Two 25.4 mm handle tubes of a towed collector slant inward at 37° to the direction of travel, and this part joins them and takes the tow rope. Their centrelines would meet 1,301 mm ahead of the axle, their ends lie 997 mm ahead and 229 mm to each side of the middle, and a vertical 1/4 inch screw on each side, 959 mm ahead and 258 mm out, must hold the joint. A 2.4 mm wire rope loop pulls at the middle with 100 N, and 400 N in a snatch, which can bend the part by up to 109 N·m; the handle should stay short and light. It is used outdoors, and 2,000 are needed a year.

A tube that slips over both arms needs no welded joint. I choose 28.6 × 1.4 mm 6061-T6, whose 25.8 mm bore leaves 0.4 mm over the arms before coating. Each end overlaps its arm by 70 mm, and the vertical screw, 22 mm from the end, pinches the two together.

One bend of 180 mm radius, over six diameters, turns the tube through 106°. Rounding the point also brings the nose back to 1,182 mm ahead of the axle, some 119 mm shorter than a sharp V.

The section modulus is 776 mm³, so 109 N·m gives 140 MPa, well under the alloy's yield of about 240 MPa. The rope passes through a vertical 5 mm hole at the nose. The pull bends the tube sideways, so this hole lies near the neutral axis and costs little strength. Powder coating protects the outside.

The model, in FreeCAD:

```python
"""Bow."""

import math

import FreeCAD as App
import Part
from FreeCAD import Vector

BRACKET_Y = 512.3
BRACKET_HALF = 18
ARM_D, BOW_D = 25.4, 28.6
BOW_WALL = 1.4
TUBE_HOLE = 6.6
SADDLE_T = 2
ARM_Y = BRACKET_Y + BRACKET_HALF + SADDLE_T + ARM_D / 2
KNEE_X = -578
SPLAY = math.radians(37)
NOSE_R = 180
BOW_FROM, BOW_BOLT = 455, 22  # along the slant: knee to bow, bow's end to bolt
ROPE_HOLE = 5
INWARD = Vector(-math.cos(SPLAY), math.sin(SPLAY), 0)
KNEE = Vector(KNEE_X, -ARM_Y, 0)
APEX = KNEE + INWARD * (ARM_Y / INWARD.y)
NOSE_X = APEX.x + NOSE_R * (1 / INWARD.y - 1)
BOW_END = KNEE + INWARD * BOW_FROM
JOINT = BOW_END + INWARD * BOW_BOLT
BEND = APEX - INWARD * (NOSE_R / math.tan(SPLAY))  # where the nose's arc begins

far_bend = Vector(BEND.x, -BEND.y, 0)
far_end = Vector(BOW_END.x, -BOW_END.y, 0)
path = Part.Wire(
    [
        Part.LineSegment(BOW_END, BEND).toShape(),
        Part.Arc(BEND, Vector(NOSE_X, 0, 0), far_bend).toShape(),
        Part.LineSegment(far_bend, far_end).toShape(),
    ]
)


def sweep_circle(radius):
    profile = Part.Wire([Part.Circle(BOW_END, INWARD, radius).toShape()])
    return path.makePipeShell([profile], True, False)


bow = sweep_circle(BOW_D / 2).cut(sweep_circle(BOW_D / 2 - BOW_WALL))

tube_holes = [
    Part.makeCylinder(TUBE_HOLE / 2, 2 * BOW_D, Vector(JOINT.x, y, -BOW_D))
    for y in (JOINT.y, -JOINT.y)
]
rope_hole = Part.makeCylinder(ROPE_HOLE / 2, 2 * BOW_D, Vector(NOSE_X, 0, -BOW_D))

result = bow
for hole in tube_holes + [rope_hole]:
    result = result.cut(hole)

Part.show(result)
```
